The yellow underside of an underwater vehicle's float protects a foam core, 9 mm inside the outline and 28 mm high, but only 20 mm high within 36 mm of the middle. Below the joint plane, with y aft, the upper half fixes the outline: corners at x = ±81, 113, 113, 50, 50, 113, 113, 103 and y = −224, −108, −58, −40, 40, 58, 105, 224 mm, with radii of 10, 40, 14, 48, 48, 14, 200, 12. M3 bolts clamp the joint 6 mm outside it, at x = 0, ±50 in front, x = 0, ±60 behind, and on both sides at y = −209, −161, −122, −77, −47, ±23, 47, 91, 156, 209. Under the joint a plastic ring takes this part's edge in a rebate 2 mm deep, which reaches 10 mm outside the outline. The underside rests on saddles 22 mm down at (0, ±61), where 9 mm steel necks pass, and on pads 31 mm down at x = ±42 to ±56, y = ±158. Ribs of 55 mm radius run below, centred 80 mm down. It meets knocks, sun and 31 bar of water; 40 a year.

A sealed shell this thin would collapse at 31 bar, so the skin lets water in and only the foam bears the depth. Four 5 mm holes in the belly fill and drain it, and two high at the rear of the upper half let the air out. The four lie at (±47, ±30), where the belly is lowest. Further out, at (±60, ±75), they would lie over 3 mm above its lowest part, and a puddle would stay on each side.

That leaves a light cover to make 40 times a year. ASA stands sunlight and knocks, and thermoforming needs only one cheap mould. Forming stretches the sheet to about 1.45 times its area, so a 3 mm sheet ends up about 2 mm thick on average. The walls lean 3° to leave the mould, and the belly's edge is rounded to 5 mm.

A flange 9.5 mm wide follows the outline and takes the M3 bolts in 3.4 mm holes. It is skimmed to 2 mm so that the joint closes evenly.

Along the middle the belly is only 22 mm deep, which seats it on the saddles and clears the round ribs, whose tops are 25 mm down. Beside that channel it drops to 31 mm at the pads and bulges up to 6.3 mm more toward mid-length. Two 9.5 mm holes pass the steel necks.

CAD program (FreeCAD, mm):

```python
"""Lower skin, drawn upside down: z = 0 is the joint plane, and z points down."""

import FreeCAD as App
import Part
from FreeCAD import Vector
from math import copysign, cos, hypot, radians, tan

CLEAR = {2: 2.4, 2.5: 2.9, 3: 3.4, 4: 4.5, 6: 6.6, 12: 13.5}  # ISO 273 medium
SKIN_T = 2
SKIN_DRAFT = 3
SKIN_EDGE = 5
FLOAT_END = 224
FLOAT_PLAN = ((81, -FLOAT_END, 10), (113, -108, 40), (113, -58, 14), (50, -40, 48), (50, 40, 48), (113, 58, 14), (113, 105, 200), (103, FLOAT_END, 12))  # x, y, corner radius
BELLY_H = 31
BELLY_BULGE = 7.5  # of the control points; the skin itself reaches 6.3
SADDLE_H = 22
FLANGE_W = 9.5
BOLT_LINE = 6
RIM_FRONT_BOLT, RIM_REAR_BOLT, RIM_SIDE_BOLTS = 50, 60, (-209, -161, -122, -77, -47, -23, 23, 47, 91, 156, 209)
FLOOD_D = 5
FLOAT_DRAIN = (47, 30)  # where the belly is lowest
FLOAT_BOLT_Y = 61
SPACER_WAY = 9.5
SIDES = (1, -1)


def hole(start, d, depth):
    return Part.makeCylinder(d / 2, depth, Vector(*start))


def float_plan(grow=0, z=0):
    """The float's outline at its waist, grown by so much, drawn at height z."""
    corners = [*FLOAT_PLAN, *[(-x, y, r) for x, y, r in FLOAT_PLAN[::-1]]]
    points = [Vector(x, y, z) for x, y, r in corners]
    arcs = []
    for k, (x, y, r) in enumerate(corners):
        p = points[k]
        before = (p - points[k - 1]).normalize()
        after = (points[(k + 1) % len(points)] - p).normalize()
        reach = r * tan(before.getAngle(after) / 2)
        radius = copysign(r, before.cross(after).z) + grow  # negative in a hollow corner
        out_before = Vector(before.y, -before.x, 0)
        out_after = Vector(after.y, -after.x, 0)
        start = p - before * reach + out_before * grow
        end = p + after * reach + out_after * grow
        centre = start - out_before * radius
        middle = centre + (out_before + out_after).normalize() * radius
        arcs.append((start, middle, end))
    edges = []
    for arc, following in zip(arcs, arcs[1:] + arcs[:1]):
        edges += [Part.Arc(*arc).toShape(), Part.makeLine(arc[2], following[0])]
    return Part.Wire(edges)


def rim_bolts():
    line = float_plan(BOLT_LINE)
    side = [line.distToShape(Part.makeLine(Vector(0, y, 0), Vector(200, y, 0)))[1][0][0] for y in RIM_SIDE_BOLTS]
    end = FLOAT_END + BOLT_LINE
    return [(0, -end), (0, end), *[(s * x, y) for x, y in [(RIM_FRONT_BOLT, -end), *[(p.x, p.y) for p in side], (RIM_REAR_BOLT, end)] for s in SIDES]]


RIM_BOLTS = rim_bolts()


def belly_row(y):
    low = BELLY_H + BELLY_BULGE * cos(radians(90 * min(abs(y) / 125, 1))) ** 2
    return [(0, SADDLE_H), (3, SADDLE_H), (7, SADDLE_H), (11, SADDLE_H), (18, SADDLE_H + 2.2), (26, SADDLE_H + 5.6), (33, BELLY_H + 0.3), (42, low), (62, low), (80, low), (100, BELLY_H), (128, BELLY_H)]


def crown(row, under):
    """The solid below the surface that the rows' control points shape, lowered square to it by under."""
    sections = []
    for y in range(-240, 241, 16):
        here, ahead, behind = ([Vector(x, v, z) for x, z in [*[(-x, z) for x, z in row(v)[:0:-1]], *row(v)]] for v in (y, y - 1, y + 1))
        points = []
        for k, p in enumerate(here):
            runs = [(b - a).normalize() for a, b in zip(here[max(k - 1, 0):k + 2], here[max(k - 1, 0) + 1:k + 2])]
            run = (runs[0] + runs[-1]).normalize()
            drop = under * hypot(1, (behind[k].z - ahead[k].z) / 2) / run.dot(runs[0]) ** 0.5
            points.append(p + Vector(run.z, 0, -run.x) * drop)
        top = Part.BSplineCurve()
        top.buildFromPoles(points)
        corners = [points[-1], Vector(points[-1].x, y, -5), Vector(points[0].x, y, -5), points[0]]
        sections.append(Part.Wire([top.toShape(), *[Part.makeLine(a, b) for a, b in zip(corners, corners[1:])]]))
    return Part.makeLoft(sections, True, False, False, 8)


def float_body(row, under):
    """One half of the float, on the waist plane: its outside, or with under = SKIN_T its inside."""
    height, top = 60, crown(row, under)
    body = Part.makeLoft([float_plan(-under), float_plan(-under - height * tan(radians(SKIN_DRAFT)), height)], True, True)
    body = body.common(top)
    return body.makeFillet(SKIN_EDGE - under, [e for e in body.Edges if e.BoundBox.ZMin > 5])


DRAINS = [((s * FLOAT_DRAIN[0], e * FLOAT_DRAIN[1], BELLY_H - SKIN_T), 10) for s in SIDES for e in SIDES]

outside, inside = float_body(belly_row, 0), float_body(belly_row, SKIN_T)
skin = Part.Face(float_plan(FLANGE_W)).extrude(Vector(0, 0, SKIN_T))
skin = skin.fuse(outside).removeSplitter()
skin = skin.cut(inside)
lip = [float_plan(-inset, z) for inset, z in ((0.2 * SKIN_T, 0), (1.1 * SKIN_T, SKIN_T))]
skin = skin.cut(Part.makeLoft(lip, True, True))  # the sheet rounds off over the mould's lip

holes = [hole((x, y, 0), CLEAR[3], SKIN_T) for x, y in RIM_BOLTS]
holes += [hole((0, e * FLOAT_BOLT_Y, 0), SPACER_WAY, 50) for e in SIDES]
holes += [hole(start, FLOOD_D, depth) for start, depth in DRAINS]
skin = skin.cut(holes)

result = skin
Part.show(result)
```
